Four uprights hang a battery floor under a drone's hub. Datum: the post's axis, heights from the floor's top face.

- Floor and hub are 113.3 mm apart. Each is drilled 3.4 mm on the post's axis.
- Side and front panels stand with their inner faces 3 mm from the axis, at right angles to each other.
- The front panel is drilled 3.4 mm at heights of 18.5 and 94.5 mm, in line with the axis.
- The nearest battery corner is 9.5 mm from the axis one way and 7 mm the other.
- Pull in a hard landing, with a loaded accessory: up to 200 N a post.
- One version for all four corners; 480 a year, at low cost.

Two flat panels have to lie against the post, each 3 mm from its axis, which asks for 6 mm square bar. It needs no milling on its sides and stays clear of the battery.

The bar is sawn to 113.3 mm, then drilled and tapped in a jig. Each end has an M3 thread 8 deep. The 200 N pull gives about 11 MPa at the weakest section, beside a cross hole, so plain 6061 is ample.

Two M3 threads go right through from front to back, at 18.5 and 94.5, for the front panel. The end holes stop 10 mm in, so they never meet these. At the rear corners the cross threads stay empty; that costs less than stocking a second version.

CAD program (build123d, mm):

```python
"""Bay post."""

from build123d import *

PLATE = 1.2
HUB_LOW = 562
UNDER_HUB = HUB_LOW - PLATE
FLOOR_Z = 446
FLOOR = 1.5
POST = 6
FRONT_SCREW_Z = (466, 542)
BAY_HEIGHT = UNDER_HUB - FLOOR_Z - FLOOR
CUT = Mode.SUBTRACT
UP = (0, 0, 1)
DOWN = (0, 0, -1)
AFT = (0, 1, 0)
PITCH = {2.5: 0.45, 3: 0.5, 4: 0.7, 5: 0.8, 12: 1.75}


def seat(at, way=UP):
    return Plane(at, z_dir=way).location


def rod(at, way, d, length, mode=Mode.ADD):
    with Locations(seat(at, way)):
        Cylinder(d / 2, length, align=(Align.CENTER, Align.CENTER, Align.MIN), mode=mode)


def hole(at, way, d, depth):
    rod(at, way, d, depth, CUT)


def tapped(at, way, d, depth):
    """A blind thread, with the tap drill's run-out under it."""
    hole(at, way, d, depth)
    hole(at, way, d - PITCH[d], depth + 4 * PITCH[d])


def block(x, y, z, mode=Mode.ADD):
    with Locations((min(x), min(y), min(z))):
        Box(abs(x[1] - x[0]), abs(y[1] - y[0]), abs(z[1] - z[0]), align=Align.MIN, mode=mode)


POST_TAPS = [z - FLOOR_Z - FLOOR for z in FRONT_SCREW_Z]

with BuildPart() as post:
    block((-POST / 2, POST / 2), (-POST / 2, POST / 2), (0, BAY_HEIGHT))
    tapped((0, 0, 0), UP, 3, 8)
    tapped((0, 0, BAY_HEIGHT), DOWN, 3, 8)
    for z in POST_TAPS:
        hole((0, -POST / 2, z), AFT, 3, POST)

result = post.part
```
